A plastic oil tank stands on a shelf against a forklift's bulkhead, and this piece stops it from jumping up. Measure y rearward from the bulkhead and z up from the tank's top.

- The tank touches the bulkhead; its top edge there is rounded to 25 mm.
- A steel lid on the tank begins at y = 65. It must come off with the keeper in place.
- Two M6 threads in the bulkhead at z = 20, 35 mm either side of the tank's centre.
- Net upward force on rough joints: 130 N, half the weight of the full tank.
- Occasional oil drips; indoor use.
- The mechanic works from the rear. One per truck, 120 a year.

An angle bracket is enough: one leg screws to the bulkhead and the other lies over the tank. It is laser cut from 2 mm DC01, bent once and zinc plated against handling and damp.

The horizontal leg is 60 mm deep. The tank's rounded edge uses up the first 25 mm, so 35 mm bears on flat plastic, and 5 mm remains free before the lid.

A width of 100 mm spreads the force and takes both screws, in 6.6 mm holes. If all 130 N acts at the tip, the upright leg sees 130 × 60 / 57.9 mm³ = 135 MPa at its two holes, and the tip rises by a little over 1 mm. The upright leg is 30 mm high, so the screw heads face the mechanic above the tank.

The model, in build123d:

```python
"""Tank keeper, in the truck's frame: y points forward, the bulkhead's rear face is at y = 470, and the tank's top is at z = 722, with its middle at x = -386."""

import math
from build123d import *

BULK_Y = 470
TANK = (-386, 325)
TANK_SIZE = (200, 290, 480)
TANK_Z = 242
CLEAR = {3: 3.4, 4: 4.5, 5: 5.5, 6: 6.6, 8: 9, 10: 11, 12: 13.5, 14: 15.5, 16: 17.5, 20: 22}
WAY = {"x": Vector(1, 0, 0), "y": Vector(0, 1, 0), "z": Vector(0, 0, 1)}
CUT = Mode.SUBTRACT
SIDES = (1, -1)


def plane(axis, at):
    """The sketch plane square to an axis. Its points are (y, z), (x, z) or (x, y)."""
    return {"x": Plane.YZ.offset(at), "y": Plane.XZ.offset(-at), "z": Plane.XY.offset(at)}[axis]


def outline(points):
    """A sketch through corners (u, v) or (u, v, radius)."""
    corners, runs = [Vector(*p[:2]) for p in points], []
    for k, (corner, point) in enumerate(zip(corners, points)):
        back, on = (corners[k - 1] - corner).normalized(), (corners[(k + 1) % len(points)] - corner).normalized()
        radius, half = point[2] if len(point) > 2 else 0, math.radians(back.get_angle(on)) / 2
        leg = radius / math.tan(half)
        runs.append([corner + back * leg, corner + (back + on).normalized() * (radius / math.sin(half) - radius), corner + on * leg] if radius else [corner])
    edges = []
    for run, after in zip(runs, runs[1:] + runs[:1]):
        edges += [Edge.make_three_point_arc(*run)] if len(run) > 1 else []
        edges += [Edge.make_line(run[-1], after[0])] if (after[0] - run[-1]).length > 1e-6 else []
    return Face(Wire(edges))


def beside(line, by):
    """The line that runs parallel to an open line, so far to its left."""
    out = []
    for k, point in enumerate(line):
        ways = [(Vector(*b[:2]) - Vector(*a[:2])).normalized() for a, b in zip(line[max(k - 1, 0):], line[max(k - 1, 0) + 1:k + 2])]
        left = [Vector(-w.Y, w.X) for w in ways]
        moved = Vector(*point[:2]) + (left[0] + left[-1]) * (by / (1 + left[0].dot(left[-1])))
        turn = math.copysign(1, ways[0].cross(ways[-1]).Z)
        out.append((moved.X, moved.Y, point[2] - turn * by if len(point) > 2 and point[2] else 0))
    return out


def bent(line, thickness):
    """The section of a bent sheet that has one face on the line and its metal to the left."""
    return [*line, *reversed(beside(line, thickness))]


def prism(axis, start, end, points, mode=Mode.ADD):
    extrude(plane(axis, start) * outline(points), end - start, dir=WAY[axis], mode=mode)


def discs(axis, start, end, centres, d, mode=Mode.ADD):
    extrude([plane(axis, start) * Pos(*c) * Face(Wire.make_circle(d / 2)) for c in centres], end - start, dir=WAY[axis], mode=mode)


def holes(axis, start, end, centres, d):
    discs(axis, start, end, centres, d, CUT)


KEEPER_SCREWS = [(TANK[0] + side * 35, TANK_Z + TANK_SIZE[2] + 20) for side in SIDES]

top = TANK_Z + TANK_SIZE[2]
with BuildPart() as p:
    prism("x", TANK[0] - 50, TANK[0] + 50, bent([(BULK_Y - 60, top), (BULK_Y, top, 4), (BULK_Y, top + 30)], 2))
    holes("y", BULK_Y - 2, BULK_Y, KEEPER_SCREWS, CLEAR[6])

result = p.part
```
